In a hollow robot joint this piece holds the motor in line with the reducer. From the reducer's rear face, positive toward the motor: the reducer offers an 88 mm centring recess, 2 mm deep, and a 62.9 mm bore below it. The housing has a 110 mm bore up to a ledge at 5, then a 93 mm bore. Twelve M4 on a 102 mm circle clamp everything to that ledge against about 215 N·m. A 3.3 mm hole in the ledge, at 51 mm radius opposite the port, takes a 3 mm pin that sets the angle. A 47 × 7 mm bearing lies from −5.5 to 1.5 and must locate the shaft both ways; a 42 × 4 mm seal lies from −12.5 to −8.5. The steel stator, 85 × 28 mm, starts at 10.5, makes 3.4 N·m and runs hot; a V-groove 0.6 mm deep runs along its outside, opposite the port. An 86 mm end cover lies from 45 to 54, with M3 threads in its rim at 49, at 90, 210 and 330° from the port. A sensor cup of 92.7 mm bore centres on the rear end. Yearly need: 3,000.

Alignment is the whole job, so the pilot, bearing seat and end cover's seat are turned in one chucking. 6061-T6 also leads the stator's heat into the housing.

The 88 mm pilot, 1.4 mm high, centres the carrier in the reducer. Its 92.6 mm barrel and 109.6 mm flange stay clear of the housing, so nothing else competes for the centre. The 5 mm flange is clamped under the twelve M4, each carrying 215 / 0.051 / 12 = 350 N by friction. One pressed pin sets the angle.

The bearing sits between a shoulder and a snap ring groove, which holds it both ways. The seal has its own bore below.

The stator is shrunk in with 0.1 mm of interference. Aluminium grows about 0.001 mm per kelvin more than steel at this diameter, so a hot motor loosens the fit. A radial M3 hole at the middle of the stator takes a set screw that then holds the torque. Three countersunk holes take the end cover's screws.

CAD program (build123d, mm):

```python
"""Large stator carrier. The reducer's rear face, the brief's zero, lies at z = 31, with the motor above it."""

import math
from functools import cache
from build123d import *

LEAD = 0.5  # lead-in chamfer
CLOSE = 0.01
PIN_PRESS = 0.02
BEARING_FIT = 0.004
CLEAR = {2: 2.4, 3: 3.4, 4: 4.5, 5: 5.5, 8: 9}
COUNTERSINK, SUNK = {3: 7.12}, 0.2  # ISO 10642 heads, sunk below a round face
GLAND_STEP = 1
BAND_THICK = 1.2
SPIGOT_PAST = 6
HEAD_POCKET_FLOOR = 0.1
PIN_D = 3
SPLINE_Z = -3
SET_SCREW_D = 3
STATOR_GROOVE = 0.6
SEAL_WIDTH = 4
BEARING_WIDTH = 7
SHIELD_THICK = 9
SNAP_GROOVE = 1.25
SNAP_DEEP = 0.5
SNAP_ROOM = 2.5
TRACK_STEP = 0.2  # on diameter: the front bearing passes the motor seal's track without touching it
ENCODER_ROOM = 11.5
DECK_THICK = 6
DECK_BOSS = 4
BOARD_THICK = 1.6
TUBE_BEARING_WIDTH = 4
BUSH_SEAT = 2
RING_BACK = 1
MAGNET_THICK = 0.6
AIR_GAP = 0.5
RING_TRAVEL = 0.8
HEAD_HIGH = 3.5
MOTOR_HEAD_HIGH = 8.8
SHIELD_ANGLES = (90, 210, 330)


def joint_sizes(**sizes):
    """A joint's table of sizes, with the heights of its stack. z runs from the housing's mouth to the cap, x toward the port."""
    j = type("Joint", (), sizes)
    j.reach, j.spigot, j.lip_r = j.shoulder + j.band, j.band + SPIGOT_PAST, j.r - BAND_THICK
    j.gland_d, j.screw_z, j.head_r = j.spigot_d - 2 * GLAND_STEP, j.head_seat / 2 + HEAD_POCKET_FLOOR - j.band, j.lip_r - j.head_deep
    j.pin_r = j.gland_d / 2 - 3.5
    j.spline_top = SPLINE_Z + j.spline_thick
    j.carrier_z = j.brim_z + j.brim_thick
    j.ledge_z = j.carrier_z + j.carrier_flange
    j.ledge_top = j.ledge_z + j.ledge_thick
    j.seal_z = j.front_z - SNAP_ROOM - LEAD - SEAL_WIDTH
    j.front_top = j.front_z + BEARING_WIDTH
    j.stack_z = j.front_top + SNAP_ROOM + 1 + j.end_turn
    j.shield_z = j.stack_z + j.stack + j.end_turn + 1
    j.brake_z = j.shield_z + SHIELD_THICK
    j.brake_top = j.brake_z + j.brake_thick
    j.deck_z = j.brake_top + ENCODER_ROOM
    j.deck_top = j.deck_z + DECK_THICK
    j.ring_top, j.motor_ring_top = j.deck_z - HEAD_HIGH - AIR_GAP, j.deck_z - MOTOR_HEAD_HIGH - AIR_GAP
    j.ring_z = j.ring_top - MAGNET_THICK - RING_BACK
    j.shaft_top = j.ring_z - RING_TRAVEL
    j.board_z = j.deck_top + DECK_BOSS
    j.board_top = j.board_z + BOARD_THICK
    j.boss_z = j.board_top + j.cap_pillar
    j.tube_z, j.tube_top, j.tube_seat_d, j.tube_foot_d = BUSH_SEAT + 1 - j.spigot, j.deck_z + TUBE_BEARING_WIDTH, j.tube_bore + 2, j.tube_d - 0.5
    j.shield_d, j.flats, j.neck_d, j.ring_bore = j.stator_d + 1, j.nose_d + 1, j.tube_bore + 4, j.tube_d - 0.2
    j.track_d = j.journal_d - TRACK_STEP
    j.barrel_d = j.carrier_d - 0.4  # clear of the housing: the reducer alone centres the stator carrier
    j.point_deep = (j.barrel_d - j.stator_d) / 2 + STATOR_GROOVE
    j.deck_r, j.room_r = j.carrier_d / 2 + 2, j.brake_d / 2 - 2
    return j


LARGE = joint_sizes(
    name="Large", r=60, port_z=68, shoulder=69, band=11, top=152, rim=107.5, blend=(66, 65), cap_r=58, panel_r=41.5,
    wall=4, link_wall=5, link_bore=70, spigot_d=100, seat_d=84, seam_screws=16, seam_head="ISO4762", seam_d=5, seam_screw=12, head_seat=8.8, head_deep=5.5,  # seam
    gear_size=25, screw=4, gear_d=110, gear_pcd=102, gear_screws=12, race_d=88, spline_d=85, spline_pcd=77, spline_screws=16, spline_ring=66, cup_d=64, spline_thick=10,  # reducer
    race_z=9.5, brim_z=28, brim_thick=3, gear_ring=93, gear_screw=35, flange_screw=25, hub_d=95, hub_seal_d=112, hub_seal=4,
    carrier_d=93, carrier_flange=5, pilot=1.4, ledge_thick=9, front_z=25.5, bearing="6807", journal_d=35, inner_ring_d=38.8, bearing_d=47, seal_d=42,
    stator_d=85, stator_fit=0.1, press=0.04, rotor_d=55, rotor_bore=38, stack=28, end_turn=5.5, lead_r=38, lead_hole=8,  # motor
    shield_thread=6.5, shield_core=8,  # the end shield's radial holes
    drive_d=32, nose_d=28, nose_seal_d=35, shaft_bore=24, tube_d=22, tube_bore=18, tube_bearing="6704", tube_race_d=22.4, tube_bearing_d=27, motor_ring_d=58, output_ring_d=40,
    brake_d=90, brake_thick=16, disc_d=66, brake_screw=16, pillar_r=38, cap_pillar=20, board_r=50, board_flat=42, window=20, pad_at=21, pad=(12, 38),
    tube_socket=(-23, 2), port_socket=(2, -21), motor_socket=(35.5, 1.5), thin_socket=(-17, 17), wrist_socket=(-18, -15), socket_r=37)  # on the board
DOWN = (Align.CENTER, Align.CENTER, Align.MAX)


def polar(r, angle, z=0):
    return Vector(r * math.cos(math.radians(angle)), r * math.sin(math.radians(angle)), z)


def spaced(count):
    """Angles of a screw ring that straddles the axes."""
    return [360 / count * (k + 0.5) for k in range(count)]


def axial(r, z, angles, way=1):
    return [Plane(polar(r, a, z), polar(1, a), (0, 0, way)).location for a in angles]


def radial(r, z, angles):
    return [Plane(polar(r, a, z), (0, 0, 1), polar(1, a)).location for a in angles]


def chamfered(corners):
    """Corners (r, z), or (r, z, chamfer), as plain points."""
    points = []
    for k, (r, z, *size) in enumerate(corners):
        for other in (corners[k - 1], corners[(k + 1) % len(corners)]) if size else [None]:
            share = size[0] / math.dist((r, z), other[:2]) if size else 0
            points.append((r + (other[0] - r) * share, z + (other[1] - z) * share) if size else (r, z))
    return points


def half_section(corners, plane=Plane.XZ):
    with BuildSketch(plane) as sketch:
        with BuildLine():
            Polyline(*chamfered(corners), close=True)
        make_face()
    return sketch.sketch


def ring_section(bore, outside, z0, z1):
    return half_section([(bore / 2, z0), (outside / 2, z0), (outside / 2, z1), (bore / 2, z1)])


def drill(places, d, depth):
    with Locations(*places):
        Cylinder(d / 2, depth, align=DOWN, mode=Mode.SUBTRACT)


def countersink(places, d, depth):
    drill(places, CLEAR[d], depth)
    with Locations(*[at * Pos(0, 0, SUNK) for at in places]):
        Cone(1, COUNTERSINK[d] / 2 + SUNK, COUNTERSINK[d] / 2 + SUNK - 1, align=DOWN, mode=Mode.SUBTRACT)


def gear_holes(j, z):
    return axial(j.gear_pcd / 2, z, spaced(j.gear_screws), -1)


def carrier_pin(j, z):
    """The pin lets the motor into its housing only with the leads toward the port."""
    return axial(j.gear_pcd / 2, z, [180], -1)


def carrier_section(j):
    """The pilot enters the flexspline's brim; it is turned in one chucking with the seats of bearing and end shield."""
    hub, pilot, flange, barrel, floor = j.seal_d / 2 + 4, (j.race_d - CLOSE) / 2, j.gear_d / 2 - 0.2, j.barrel_d / 2, j.front_top + SNAP_ROOM
    seat, stator_seat, face = (j.bearing_d - BEARING_FIT) / 2, (j.stator_d - j.stator_fit) / 2, j.carrier_z - j.pilot
    return [(j.seal_d / 2, j.seal_z, LEAD), (hub, j.seal_z, LEAD), (hub, face), (pilot, face, 0.3), (pilot, j.carrier_z), (flange, j.carrier_z, LEAD), (flange, j.ledge_z, LEAD), (barrel, j.ledge_z),
            (barrel, j.brake_z, LEAD), (j.shield_d / 2, j.brake_z, LEAD), (j.shield_d / 2, j.shield_z), (stator_seat, j.shield_z), (stator_seat, j.stack_z), (j.stator_d / 2 - 1, j.stack_z), (j.stator_d / 2 - 1, floor),
            (seat, floor, 0.3), (seat, j.front_z), (j.seal_d / 2 - 0.7, j.front_z), (j.seal_d / 2 - 0.7, j.seal_z + SEAL_WIDTH), (j.seal_d / 2, j.seal_z + SEAL_WIDTH)]


def bore_groove(j):
    """Root diameter, from and to, for the snap ring behind the front bearing's outer ring."""
    return j.bearing_d + 2 * SNAP_DEEP, j.front_top, j.front_top + SNAP_GROOVE


def shield_screws(j, d):
    return radial(d / 2, j.shield_z + SHIELD_THICK / 2 - 0.5, SHIELD_ANGLES)


def stator_screw(j, sunk=0):
    """A set screw holds the torque when heat eases the shrink fit. Its point sits in a shallow V-groove behind a tooth, which leaves the stator's yoke whole."""
    return radial(j.barrel_d / 2 - sunk, j.stack_z + j.stack / 2, [180])


@cache
def stator_carrier(j):
    with BuildPart() as part:
        revolve(half_section(carrier_section(j)), Axis.Z)
        revolve(ring_section(j.seal_d, *bore_groove(j)), Axis.Z, mode=Mode.SUBTRACT)
        drill(gear_holes(j, j.carrier_z), CLEAR[j.screw], j.carrier_flange)
        drill(carrier_pin(j, j.carrier_z), PIN_D - PIN_PRESS, j.carrier_flange)
        countersink(shield_screws(j, j.barrel_d), 3, (j.barrel_d - j.shield_d) / 2 + 0.3)
        drill(stator_screw(j), SET_SCREW_D, (j.barrel_d - j.stator_d) / 2 + 0.3)
    return part.part


result = stator_carrier(LARGE)
```
